- Hinge pin for the eyes of several small hydraulic cylinders.
- Passes two welded lugs, each 10 thick with a 25.3 mm hole, 51 over their outer faces. Between them sits an eye 30 wide, bored 25.1.
- A fixed stop bar on one lug's outer face has its edge 15 from the pin's axis. The pin must not turn with the eye.
- Only that side can be reached with a grease gun.
- Largest load: 65 kN across the eye.
- Quick swinging, up to 18 times a minute, under grit, water and cement.
- 320 a year; removable with hand tools.

A 25 mm pin is loaded by 32.5 kN in each lug. Taking the load at the lugs' middles and spread over the eye, it bends with about 0.42 kN m. Where the grease holes weaken it, that is about 360 MPa; the shear is 75. Mild steel would yield, so it is 42CrMo4, turned, induction hardened against grit and ground to 24.94 for a running fit.

The 45 mm head has a flat milled 14.5 from the axis. Against the stop bar that leaves 0.5 mm, so the eye turns on the pin and the lugs' holes do not wear. The far end has a groove for a standard circlip, with 0.5 mm of end play.

Grease enters an M10 nipple in the head, runs down an 8.5 drilling and leaves through a 5 mm cross hole at mid-eye.

The part in build123d (millimetres):

```python
"""Clevis pin."""

from collections import namedtuple
from build123d import *

UP = (0, 0, 1)
DOWN = (0, 0, -1)
RIGHT = (1, 0, 0)
FORE = (0, 1, 0)
ORIGIN, CUT = (0, 0, 0), Mode.SUBTRACT
Pin = namedtuple("Pin", "d grip keyed feeds", defaults=[False, ()])  # headed pin with a circlip; keyed: a flat on the head; feeds: grease holes, from the head and from the clip


def both(v, about=0):
    return about - v, about + v


def aim(at, way):
    """The place of a piece whose own z points that way."""
    return Location(Plane(at, x_dir=FORE if way[0] else RIGHT, z_dir=way))


CIRCLIP = {16: (15.2, 1, 1.1), 20: (19, 1.2, 1.3), 25: (23.9, 1.2, 1.3), 40: (37.5, 1.75, 1.85), 60: (57, 2, 2.15)}  # DIN 471: groove, ring, slot
PIN_PLAY = 0.06  # off the pin, for a running fit in a bush
END_PLAY = 0.5  # between a pin's circlip and its lug
PIN_HEAD, PIN_TAIL = 5, 6
LEAD_IN = 1
CLEVIS_PIN = Pin(25, 51, True, (25,))


def plan(z):
    """Sketch in x, y; it extrudes upward."""
    return Plane.XY.offset(z)


def outline(plane, *corners):
    """A closed sketch through corners (u, v) or (u, v, radius)."""
    with BuildSketch(plane) as sketch:
        Polygon(*[c[:2] for c in corners], align=None)
        for u, v, radius in (c for c in corners if len(c) == 3 and c[2]):
            fillet(sketch.vertices().sort_by_distance((u, v, 0))[0], radius)
    return sketch.sketch


def panel(plane, us, vs, radius=0):
    return outline(plane, (us[0], vs[0], radius), (us[1], vs[0], radius), (us[1], vs[1], radius), (us[0], vs[1], radius))


def block(xs, ys, zs, radius=0, mode=Mode.ADD):
    extrude(panel(plan(zs[0]), xs, ys, radius), amount=zs[1] - zs[0], mode=mode)


def boss(at, way, d, length, mode=Mode.ADD):
    with Locations(Plane(at, z_dir=way)):
        Cylinder(d / 2, length, align=(Align.CENTER, Align.CENTER, Align.MIN), mode=mode)


def grease_way(at, along, depth):
    """A drilling whose mouth is tapped for an M10 nipple."""
    turned((0, -2), (10, -2), (10, 10), (8.5, 10), (8.5, depth), (0, depth + 2.5), at=at, way=along, mode=CUT)


def turned(*profile, at=ORIGIN, way=UP, mode=Mode.ADD):
    """A body of revolution through corners (diameter, height) or (diameter, height, radius)."""
    revolve(outline(Plane(aim(at, way) * Plane.XZ.location), *[(c[0] / 2, *c[1:]) for c in profile]), Axis(at, way), mode=mode)


def pin_drillings(pin):
    """Mouth, way and depth of the grease way from each end of a pin, and the height of its cross hole."""
    end = pin.grip + END_PLAY + PIN_TAIL
    return [((0, 0, mouth), way, abs(z - mouth) + 3, z) for mouth, way, feed in zip((-PIN_HEAD, end), (UP, DOWN), pin.feeds) for z in [feed if way == UP else pin.grip - feed]]


def pin_flat(pin):
    return -pin.d / 2 - 2


def headed_pin(pin):
    """The head bears on z = 0; the groove is to DIN 471."""
    d, head, (groove, _, slot) = pin.d - PIN_PLAY, pin.d + (20 if pin.keyed else 8), CIRCLIP[pin.d]
    seat = pin.grip + END_PLAY
    end = seat + PIN_TAIL
    turned((0, -PIN_HEAD), (head - 2, -PIN_HEAD), (head, 1 - PIN_HEAD), (head, 0), (d, 0), (d, seat), (groove, seat), (groove, seat + slot), (d, seat + slot),
           (d, end - LEAD_IN), (d - 2 * LEAD_IN, end), (0, end))
    if pin.keyed:
        block(both(head), (-head, pin_flat(pin)), (-PIN_HEAD, 0), mode=CUT)
    for *drilling, z in pin_drillings(pin):
        grease_way(*drilling)
        boss((0, 0, z), RIGHT, 5, d, CUT)


with BuildPart() as part:
    headed_pin(CLEVIS_PIN)

result = part.part
```
